Carries one finger of a two-jaw gripper; a second, identical jaw slides against it, turned half round. Datum: mid-length, on the plane between the jaws, at the finger plane; z up.
- Housing: 100 mm long; underside z 5; wall 13 mm from the plane; guide groove z 19.5 to 35.5, 4.3 mm deep; roof z 42.8. Travel 23.5 mm.
- Drive: a 32 mm disc, 10 mm high, moves from z 2 to z 34 (underside). Its flat is 6.16 mm from the plane. Its 7.95 mm key reaches 9.8 mm and leans 36.3° upward toward +x. A 12 mm rod follows above.
- Finger: three M6 at x 20, 37 and 54, 8 mm from the plane, with 10 mm sleeves.
- Loads: 1,600 N axial at the finger, 100 N·m about y or z.
- 1,200 a year.
- Grease arrives at the rib, z 27.5, mid-housing.
- A glued steel cover sheet, 0.8 mm thick, closes the drive's room from below: x -40 to 10, out to 13 mm from the plane, z 0.5 to 1.3.
- The end face at +x takes a position sensor's cam on two M3, 6.5 mm from the plane, z 31 and 38.
- The tail holds an adjustable cam: 7.5 mm barrel, 4.8 mm web upward, axis z 35, 6 mm from the plane; its screw bears on a 2 mm cross pin.

The guide should stay full at every opening, so the jaw is 125 mm long: 100 mm of housing, 23.5 mm of travel and a little over. Its rib bears on about 3.6 x 100 mm. There 100 N·m about y gives 17 MPa, and so does 1,600 N at the middle finger screw with the jaw fully out.

It is milled from 16MnCr5 flat bar, case hardened, straightened and ground on all sliding faces. Reliefs 3 mm wide beside rib and foot let the wheel run out. The inner face is relieved by 0.3 mm along its middle, so two lands do the sliding. A tongue at the tail runs in the other jaw's groove.

A slanted recess, 6.2 mm deep, clears the disc and the rod, and the 8 mm keyway in its floor takes the drive. The finger pad stands 0.7 mm proud, so only the pad needs grinding there. A groove in the rib faces the grease port over the whole stroke, and a 2.5 mm hole leads on to the keyway. The tail has a keyhole slot for the cam.

The part in build123d (millimetres):

```python
"""Jaw."""

import math
from build123d import *

JAW_STROKE = 23.5
PISTON_STROKE = 32  # the drive's travel along z
RATIO = JAW_STROKE / PISTON_STROKE
KEY_ANGLE = math.degrees(math.atan(RATIO))
ROD_BORE = 12
G18 = 9.728  # G1/8 to ISO 228
TAPS = {2.5: (0.45, 2.05), 3: (0.5, 2.5), 4: (0.7, 3.3), 5: (0.8, 4.2), 6: (1, 5), 8: (1.25, 6.8), G18: (0.907, 8.8)}
DRILL_POINT = 140
MOUTH = 0.3
JAW_LENGTH, JAW_TOP, JAW_UNDER = 125, 42.5, 0.7
NECK, RIB = 13, 17  # how far each stands from the middle plane
RIB_Z = (19.5, 35.5)
FLANGE_TOP = 4.8
GUIDE_PLAY = 0.025
INNER_PLAY = 0.005
JAW_END_CHAMFER, JAW_EDGE, ROOT_R = 0.8, 0.4, 0.5  # ROOT_R: inside corners of the hardened pieces
UNDERCUT_WIDTH = 3  # grinding reliefs, ROOT_R deep, beside rib and flange; as wide as a stiff cutter
PAD_START = 11
FINGER_HOLES, FINGER_THREAD, FINGER_THREAD_DEPTH = [(20 + 17 * i, -8) for i in range(3)], 6, 13
FINGER_SEAT_D, FINGER_SEAT_DEPTH = 10, 3  # 10 H7 seat of a centring sleeve
LAND_RELIEF, LAND_RELIEF_Z = 0.3, (18, 33)
TONGUE_Z, TONGUE_HEIGHT, TONGUE_LENGTH, TONGUE_CLEAR = (23, 29), 2, 30, 0.25
END_HOLES, END_THREAD, END_DEPTH = [(-6.5, 38), (-6.5, 31)], 3, 6  # for a position sensor's cam
RECESS_DEPTH, RECESS_CLEAR, RECESS_R = 6.2, 0.8, 5.5
KEYWAY_WIDTH, KEYWAY_DEPTH = 8, 10.1
GREASE_GROOVE_D, GREASE_GROOVE_DEPTH, GREASE_HOLE_D = 3, 1.2, 2.5
SHEET_X = (-40, 10)
SHEET_WIDTH = 13
SHEET_R = 6
SHEET_SUNK = 0.6
SHEET_GAP = 0.25
SHEET_SEAT = JAW_UNDER + SHEET_SUNK
WEDGE_D, WEDGE_HEIGHT, WEDGE_LOWEST = 32, 10, 2
CAM_Y, CAM_Z = -6, 35
KEYHOLE_D = 7.6
KEYHOLE_NECK = 5
KEYHOLE_DEPTH, KEYHOLE_SLOT = 42, 35.5  # from the jaw's end
CAM_HEAD_X = -28
PIN_D = 2
PIN_BELOW = 3.1
PIN_AT = (CAM_HEAD_X - PIN_D / 2, CAM_Z - PIN_BELOW)
DOWN = (Align.CENTER, Align.CENTER, Align.MAX)


def point_length(d):
    """Height of a drill's point."""
    return d / 2 / math.tan(math.radians(DRILL_POINT / 2))


def drill_depth(thread, thread_depth):
    """A blind tap hole goes three pitches further than its thread."""
    return round(thread_depth + 3 * TAPS[thread][0], 1)


def bored(d, depth, mouth=0.0):
    """A flat-bottomed hole, down from each active location."""
    Cylinder(d / 2, depth, align=DOWN, mode=Mode.SUBTRACT)
    if mouth:
        Cone(d / 2 - mouth, d / 2 + mouth, 2 * mouth, align=DOWN, mode=Mode.SUBTRACT)


def drilled(d, depth, mouth=0.0):
    """A hole that ends in the drill's point."""
    bored(d, depth, mouth)
    with Locations((0, 0, -depth)):
        Cone(0, d / 2, point_length(d), align=DOWN, mode=Mode.SUBTRACT)


def tapped(thread, thread_depth, depth=None, mouth=MOUTH):
    """A tapped hole, its thread plain at the major diameter."""
    drilled(TAPS[thread][1], depth or drill_depth(thread, thread_depth))
    bored(thread, thread_depth, mouth)


def front(y):
    """A face that looks toward -y; on it, places are (x, z)."""
    return Plane((0, y, 0), x_dir=(1, 0, 0), z_dir=(0, -1, 0))


def end(x):
    """An end face; on it, places are (y, z) at +x and (-y, z) at -x."""
    way = math.copysign(1, x)
    return Plane((x, 0, 0), x_dir=(0, way, 0), z_dir=(way, 0, 0))


def under(z):
    """A face that looks down; on it, places are (x, -y)."""
    return Plane((0, 0, z), x_dir=(1, 0, 0), z_dir=(0, 0, -1))


def span(x, y, z, mode=Mode.SUBTRACT):
    """A block between two values on each axis."""
    with Locations(tuple(sum(pair) / 2 for pair in (x, y, z))):
        Box(*(abs(b - a) for a, b in (x, y, z)), mode=mode)


GREASE_Z = sum(RIB_Z) / 2
JAW_ROOTS = [(FLANGE_TOP, 1), (RIB_Z[1] - GUIDE_PLAY, 1), (RIB_Z[0] + GUIDE_PLAY, -1)]  # height, and whether the corner opens up or down
KEYWAY_CENTRE = (0, WEDGE_LOWEST + (WEDGE_HEIGHT + PISTON_STROKE) / 2)
GREASE_HOLE = (KEYWAY_CENTRE[0] + (GREASE_Z - KEYWAY_CENTRE[1]) * RATIO, GREASE_Z)


def recess_outline():
    """The room that wedge and rod sweep in a jaw, as (x, z), anticlockwise from the finger side."""
    half, rod = WEDGE_D / 2 + RECESS_CLEAR, ROD_BORE / 2 + RECESS_CLEAR
    shift, low, high = JAW_STROKE / 2, WEDGE_LOWEST, WEDGE_LOWEST + WEDGE_HEIGHT
    return [(half - shift - low * RATIO, 0), (half + shift, low + PISTON_STROKE), (half + shift, JAW_TOP),
            (-rod - shift, JAW_TOP), (-rod - shift, high + (half - rod) / RATIO), (-half - shift, high), (-half - shift, 0)]


def sheet_outline(inset, gap=0.0):
    """The cover sheet or its recess: straight along the jaw's inner face, with two round outer corners."""
    with BuildSketch() as outline:
        with Locations((sum(SHEET_X) / 2, -inset)):
            Rectangle(SHEET_X[1] - SHEET_X[0] + 2 * gap, SHEET_WIDTH - inset + gap, align=(Align.CENTER, Align.MAX))
        fillet(outline.vertices().group_by(Axis.Y)[0], SHEET_R + gap)
    return outline.sketch


def level_edges(builder, y):
    """The edges that lie wholly at one depth."""
    return [e for e in builder.edges() if all(abs(v.Y - y) < 0.01 for v in e.vertices())]


h, inner, neck = JAW_LENGTH / 2, -INNER_PLAY, GUIDE_PLAY - NECK
rib_low, rib_high = RIB_Z[0] + GUIDE_PLAY, RIB_Z[1] - GUIDE_PLAY
with BuildPart() as jaw:
    with BuildSketch(Plane.YZ):
        Polygon((inner, 0), (inner, JAW_TOP), (neck, JAW_TOP), (neck, rib_high), (-RIB, rib_high), (-RIB, rib_low),
                (neck, rib_low), (neck, FLANGE_TOP), (-RIB, FLANGE_TOP), (-RIB, 0), align=None)
    extrude(amount=h, both=True)
    span((-h, PAD_START), (-RIB, 0), (0, JAW_UNDER))
    ends = jaw.edges().group_by(Axis.X)
    chamfer([e for e in ends[0] + ends[-1] if e.center().Y < inner - 0.01], JAW_END_CHAMFER)
    with BuildSketch(Plane.YZ):
        with Locations(*[(-RIB, z) for z in (rib_high, rib_low, FLANGE_TOP)], (neck, JAW_TOP)):
            RegularPolygon(JAW_EDGE, 4)
        for z, way in JAW_ROOTS:
            with Locations((neck + ROOT_R, z + way * UNDERCUT_WIDTH / 2)):
                RectangleRounded(4 * ROOT_R, UNDERCUT_WIDTH, ROOT_R, align=(Align.MAX, Align.CENTER))
    extrude(amount=h, both=True, mode=Mode.SUBTRACT)

    # Inner face: two lands, with a tongue at the tail and a groove for the other jaw's tongue at the pad end
    span((-h, h), (-LAND_RELIEF, 0), LAND_RELIEF_Z)
    span((-h, TONGUE_LENGTH - h), (-LAND_RELIEF, TONGUE_HEIGHT), TONGUE_Z, Mode.ADD)
    fillet([e for e in level_edges(jaw, -LAND_RELIEF) if 1 - h < e.center().X < 0 and TONGUE_Z[0] - 1 < e.center().Z < TONGUE_Z[1] + 1], ROOT_R)
    with BuildSketch(Plane.YZ):
        with Locations((0, sum(TONGUE_Z) / 2)):
            RectangleRounded(2 * (TONGUE_HEIGHT + TONGUE_CLEAR), TONGUE_Z[1] - TONGUE_Z[0] + 2 * TONGUE_CLEAR, ROOT_R)
    extrude(amount=h, mode=Mode.SUBTRACT)

    # Slanted recess for the wedge, and the keyway that its key drives
    with BuildSketch(front(0)) as recess:
        corners = recess_outline()
        Polygon(*corners, align=None)
        fillet([recess.vertices().sort_by_distance((*corners[i], 0))[0] for i in (1, 5)], RECESS_R)
    extrude(amount=RECESS_DEPTH, mode=Mode.SUBTRACT)
    fillet([e for e in level_edges(jaw, -RECESS_DEPTH) if 1 < e.center().Z < JAW_TOP - 1], ROOT_R)
    with BuildSketch(Pos(KEYWAY_CENTRE[0], 0, KEYWAY_CENTRE[1]) * Rot(0, KEY_ANGLE, 0)):
        RectangleRounded(KEYWAY_WIDTH, 2 * KEYWAY_DEPTH, ROOT_R)
        with Locations((0, -RECESS_DEPTH)), GridLocations(KEYWAY_WIDTH, 0, 2, 1):
            RegularPolygon(MOUTH, 4)
    extrude(amount=JAW_TOP, both=True, mode=Mode.SUBTRACT)
    extrude(sheet_outline(0, SHEET_GAP), amount=SHEET_SEAT, dir=(0, 0, 1), mode=Mode.SUBTRACT)

    with Locations(under(0)), Locations(*[(x, -y) for x, y in FINGER_HOLES]):
        tapped(FINGER_THREAD, FINGER_THREAD_DEPTH, mouth=0)
        bored(FINGER_SEAT_D, FINGER_SEAT_DEPTH, MOUTH)
    seats = [e for e in jaw.edges().filter_by(GeomType.CIRCLE) if abs(e.radius - FINGER_SEAT_D / 2) < 0.01]
    fillet([e for e in seats if abs(e.arc_center.Z - FINGER_SEAT_DEPTH) < 0.01], ROOT_R)
    with Locations(end(h)), Locations(*END_HOLES):
        tapped(END_THREAD, END_DEPTH)

    # Grease way from the rib to the keyway
    groove_axis = Axis((0, GREASE_GROOVE_DEPTH - GREASE_GROOVE_D / 2 - RIB, GREASE_Z), (1, 0, 0))
    with BuildSketch(front(groove_axis.position.Y)):
        with Locations((0, GREASE_Z)):
            SlotCenterToCenter(JAW_STROKE, GREASE_GROOVE_D)
            Rectangle(JAW_LENGTH, GREASE_GROOVE_D, align=(Align.CENTER, Align.MAX), mode=Mode.SUBTRACT)
    revolve(axis=groove_axis, mode=Mode.SUBTRACT)
    with Locations(front(-RIB)), Locations(GREASE_HOLE):
        bored(GREASE_HOLE_D, RIB - KEYWAY_DEPTH)

    # Keyhole slot for the switch cam, and the hole for its screw's pin
    with Locations(end(-h)), Locations((-CAM_Y, CAM_Z)):
        bored(KEYHOLE_D, KEYHOLE_DEPTH, MOUTH)
    with Locations(front(-RIB)), Locations(PIN_AT):
        bored(PIN_D, RIB, MOUTH)
    with BuildSketch(Plane.XY.offset(CAM_Z)):
        with Locations((-h, CAM_Y)):
            SlotOverall(2 * KEYHOLE_SLOT, KEYHOLE_NECK)
    extrude(amount=JAW_TOP - CAM_Z, mode=Mode.SUBTRACT)

result = jaw.part
```
